A two-wheeled toy robot rests its tail on this roller. The axis is a loose steel pin, 2 mm across, 6 mm above the floor and 43.5 mm behind the driven wheels. It runs crosswise, like the wheels' axis.

The roller turns under a hood with 6.5 mm of radius round the pin and 5.5 mm between its cheeks at the mouth, which the draft narrows to 5.35 mm at the top. Driving at 0.39 m/s it rolls. When the robot spins on the spot, though, the tail is swept sideways along the pin's direction, and the roller must let that happen with little drag and no marks on a parquet floor.

It normally carries 0.8 to 0.9 N. A child leaning on the head makes that 30 N. Expect dust and hair, and no oil. We build 200,000 robots a year with one roller each.

The height of the pin sets the radius at 6 mm. The spin decides the rest: the roller cannot roll sideways, so it has to slide. Rubber would grip and brake the turn. Acetal slides easily on a floor and also runs dry on the steel pin.

The tread is a barrel, 6 mm in radius at the middle and 5.6 mm at the edges, so no sharp edge digs in as the tail sweeps round.

It is 5 mm wide, with about 0.25 mm free at each cheek at the hood's mouth and just under 0.2 mm at the top. The bore is 2.2 mm, loose enough to keep turning with some dust in it. The hub uses the full width, so 30 N presses with only 30 / (2 × 5) = 3 MPa.

Between hub and rim the sides are cored out to a 1.3 mm web, which keeps the walls even. The mould parts at the crown.

The part in CadQuery (millimetres):

```python
"""Tail roller, drawn about its own centre with the bore along z."""

import cadquery as cq

ROLLER = (43.5, 6)  # the pin on the robot: behind the driven wheels' axis, above the floor
ROLLER_WIDTH = 5
ROLLER_PIN_D = 2
GEAR_WEB = 1.3
RUN = 0.1

r, half, hub = ROLLER[1], ROLLER_WIDTH / 2, ROLLER_PIN_D / 2 + RUN
side = [(hub, half), (hub + 1.2, half), (hub + 1.3, GEAR_WEB / 2), (r - 1.6, GEAR_WEB / 2), (r - 1.5, half)]
roller = (
    cq.Workplane("XZ")
    .moveTo(r - 0.4, -half)
    .threePointArc((r, 0), (r - 0.4, half))
    .polyline([*reversed(side), *((x, -z) for x, z in side)], includeCurrent=True)
    .close()
    .revolve(360, (0, 0), (0, 1))
)

result = roller
```
